This carrier bridges a robot joint's brake, holds two encoder read heads and a cable tube's bearing true to each other, and supports and cools the drive board; 400 a year. From the brake plate's face (z = 0), which has Ø2.5 pins on Ø72 at 90° and 270° and three M3 threads on Ø72 at 79.9°, 190.1° and 280.1°, the Ø63 brake rises to z = 15 and Ø36 magnet rings turn at z = 16.5 to 19 and 23 to 25.5. The 23 mm bearing lies at z = 26 to 30; heads hang from z = 26 at 148° and 230°, with M2 screws 4.5 mm outside the rings' edge and ±4.5 mm sideways, and Ø2 pegs 2 and 6 mm outside it. The board lies at z = 31.5 on M3 threads on Ø71 at 90°, 180° and 270°, with its hot side over (−5.5, −21) and plug pins and leads toward 0°.

Both heads and the bearing sit in one piece, so their positions come from one machining job and not from a stack of parts. I turn a blank from 6061-T6, then mill away all but three legs and a web.

The legs lie between Ø64 and Ø80 and are 14 mm wide. They clear the brake by 0.5 mm and leave openings for the leads. The web is 3.5 mm thick and is cut back toward 0° for the plugs' pins.

The bearing seat is bored 0.01 mm small, with a lip behind it. Reamed peg holes set each head's gap to its ring. One leg has a reamed dowel hole and the opposite one a 3.5 × 2.5 slot, so the carrier returns to the same place after service. Its screw heads sink into the legs, under the board.

The web ends 2 mm below the board. A 2.5 mm thermal pad is squeezed there and passes heat through web and legs to the brake plate.

The part in FreeCAD (millimetres):

```python
"""Large encoder carrier. Bridges the brake on three legs, two of them dowelled. It holds the cable tube's bearing and both read heads true to each other,
carries the drive board, and leads the bridge's heat to the brake plate and the housing. The brake plate's face, the brief's z = 0, lies at z = 75 here."""

import FreeCAD as App
import Part
from FreeCAD import Vector
from math import asin, cos, degrees, hypot, radians, sin, sqrt

SEAT_PRESS = 0.01
SLOT_PLAY = 1
PITCH = {3: 0.5}
CLEAR = {3: 3.4}
bearing_w = 7
screw = 3
tube_bearing_d, tube_bearing_w = 23, 4
ring_d, web, legs, carrier_screw = 36, 3.5, (64, 80), 30
pillar_circle = 71
NEST = 3
SEAT_WALL = 1.7
WASHER_T = 0.5
SCREEN_T = 0.5
SCALE_W = 2.5
SCALE_HUB = 3.5
AIR = 0.5
BOARD_GAP = 2
PILLAR_ANGLES = (90, 180, 270)
MOTOR_HEAD = 148
OUTPUT_HEAD = 230
LEG_SIDES, LEG_EDGES, LEG_SCREW, WEB_FLAT, WEB_FILLET = (-1, 1, 1), (-3.5, 10.5), 6.3, 6, 4.2  # a carrier's legs, sideways from each pillar

# The large joint's stack, and the stations that follow from it
ring_end, hat_t, cap_t, spigot, stack, brake_w = 30, 3, 4, 6, 20, 15
shoulder = ring_end + hat_t + cap_t
seat = shoulder + spigot + stack + spigot
plate_end = seat - NEST + bearing_w + 2
brake_end = plate_end + brake_w
motor_ring = brake_end + WASHER_T + SCREEN_T + AIR
shaft_end = motor_ring + SCALE_W + SCALE_HUB
output_ring = shaft_end + AIR
carrier = output_ring + SCALE_W + AIR
board = carrier + web + BOARD_GAP
tube_end = carrier + tube_bearing_w
deck = board - BOARD_GAP

UP = Vector(0, 0, 1)
DOWN = Vector(0, 0, -1)


def polar(r, angle, z=0):
    return Vector(r * cos(radians(angle)), r * sin(radians(angle)), z)


def axial(circle, angles, z):
    return [polar(circle / 2, a, z) for a in angles]


def drilled(spots, d, depth, way=DOWN):
    return [Part.makeCylinder(d / 2, depth, at, way) for at in spots]


def tapped(spots, d, engaged):
    """Blind threads that run 1.6 pitches past the screw's tip."""
    depth = engaged + 1.6 * PITCH[d]
    return drilled(spots, d, depth) + drilled(spots, d - PITCH[d], depth + 1.6 * PITCH[d])


def dowel_seats(spots, d, depth):
    """The hole and the slot for a pair of dowels."""
    first, second = spots
    hole = drilled([first], d, depth, UP) + drilled([first], d - 0.1, depth + 0.6, UP)
    r, half = d / 2, SLOT_PLAY / 2
    a, b = second + Vector(r, -half, 0), second + Vector(r, half, 0)
    c, e = second + Vector(-r, half, 0), second + Vector(-r, -half, 0)
    outline = Part.Wire([
        Part.LineSegment(a, b).toShape(),
        Part.Arc(b, second + Vector(0, half + r, 0), c).toShape(),
        Part.LineSegment(c, e).toShape(),
        Part.Arc(e, second + Vector(0, -half - r, 0), a).toShape(),
    ])
    return hole + [Part.Face(outline).extrude(UP * depth)]


def turn(corners):
    """Corners (diameter, z) of a turned shape; a third number chamfers that corner."""
    points = [Vector(c[0] / 2, 0, c[1]) for c in corners]
    outline = []
    for i, c in enumerate(corners):
        at = points[i]
        if len(c) == 3:
            for other in (points[i - 1], points[(i + 1) % len(points)]):
                outline.append(at + (other - at).normalize() * c[2])
        else:
            outline.append(at)
    return Part.Face(Part.makePolygon(outline + outline[:1])).revolve(Vector(0, 0, 0), UP, 360)


HEAD_SCREWS, HEAD_PEGS = [(4.5, -4.5), (4.5, 4.5)], [(2, 0), (6, 0)]


def head_spots(places, z):
    """A read head hangs under the carrier's web; x = 0 is the magnet ring's rim."""
    return [App.Rotation(UP, a).multVec(Vector(ring_d / 2 + x, y, carrier + z)) for a in (MOTOR_HEAD, OUTPUT_HEAD) for x, y in places]


def carrier_holes():
    """Holes from the brake's side, and from the board's."""
    circle = sum(legs) / 2
    screw_seat = seat + 0.5 + carrier_screw
    screw_angles = [a + side * degrees(asin(2 * LEG_SCREW / circle)) for a, side in zip(PILLAR_ANGLES, LEG_SIDES)]
    below = dowel_seats(axial(circle, PILLAR_ANGLES[::2], plate_end), 2.5, 3.5)
    above = (drilled(axial(circle, screw_angles, board), 2 * screw, board - screw_seat)
             + drilled(axial(circle, screw_angles, screw_seat), CLEAR[screw], screw_seat - plate_end)
             + tapped(axial(pillar_circle, PILLAR_ANGLES, board), 3, 4.5)
             + drilled(head_spots(HEAD_SCREWS, web), 2, web)
             + drilled(head_spots(HEAD_PEGS, web), 2, web))
    return below + above


leg_start, leg_end = legs[0] / 2 - 4, legs[1] / 2 + 10
carrier_boss = tube_bearing_d + 2 * SEAT_WALL


def leg_strips():
    strips = []
    for a, side in zip(PILLAR_ANGLES, LEG_SIDES):
        width = LEG_EDGES[1] - LEG_EDGES[0]
        corner = Vector(leg_start, side * sum(LEG_EDGES) / 2 - width / 2, plate_end)
        strip = Part.makeBox(leg_end - leg_start, width, board - plate_end, corner)
        strips.append(strip.rotated(Vector(0, 0, 0), UP, a))
    return strips


def carrier_web():
    """Cut back between the legs for the leads, and on the port's side for the plugs' pins."""
    rim, boss = legs[0] / 2 - 0.5, carrier_boss / 2 + 0.5
    near, far = LEG_EDGES
    boss_y = sqrt(boss**2 - WEB_FLAT**2)
    rim_near, rim_far = sqrt(rim**2 - near**2), sqrt(rim**2 - far**2)

    def lines(*points):
        return Part.makePolygon([Vector(x, y, carrier) for x, y in points]).Edges

    def arc(start, r, angle, end):
        return [Part.Arc(Vector(*start, carrier), polar(r, angle, carrier), Vector(*end, carrier)).toShape()]

    outline = Part.Wire(
        lines((far, -leg_end), (far, -leg_start), (WEB_FLAT, -leg_start), (WEB_FLAT, -boss_y))
        + arc((WEB_FLAT, -boss_y), boss, 0, (WEB_FLAT, boss_y))
        + lines((WEB_FLAT, boss_y), (WEB_FLAT, leg_start), (far, leg_start), (far, leg_end), (near, leg_end), (near, rim_near))
        + arc((near, rim_near), rim, 135, (-rim_near, -near))
        + lines((-rim_near, -near), (-leg_end, -near), (-leg_end, -far), (-rim_far, -far))
        + arc((-rim_far, -far), rim, 225, (near, -rim_near))
        + lines((near, -rim_near), (near, -leg_end), (far, -leg_end)))
    plate = Part.Face(outline).extrude(UP * web)
    corners = []
    for e in plate.Edges:
        at = e.CenterOfMass
        upright = e.BoundBox.ZLength > web / 2
        if upright and (abs(at.x - WEB_FLAT) < 0.01 or abs(hypot(at.x, at.y) - rim) < 0.01):
            corners.append(e)
    return plate.makeFillet(WEB_FILLET, corners)


def carrier_blank():
    (inside, outside), bore = legs, tube_bearing_d - SEAT_PRESS
    return turn([(inside, plate_end, 0.3), (outside, plate_end, 0.3), (outside, board, 0.3), (bore - 1.6, board), (bore - 1.6, tube_end),
                 (bore, tube_end), (bore, carrier, 0.3), (inside, carrier)])


board_room = Part.makeCylinder(legs[0] / 2, board - deck, Vector(0, 0, deck))
boss = Part.makeCylinder(carrier_boss / 2, tube_end + 0.8 - deck, Vector(0, 0, deck))
kept = carrier_web()
for strip in leg_strips():
    kept = kept.fuse(strip.cut(board_room))
kept = kept.fuse(boss).removeSplitter()

p = carrier_blank().common(kept)
for hole in carrier_holes():
    p = p.cut(hole)

result = p.removeSplitter()
Part.show(result)
```
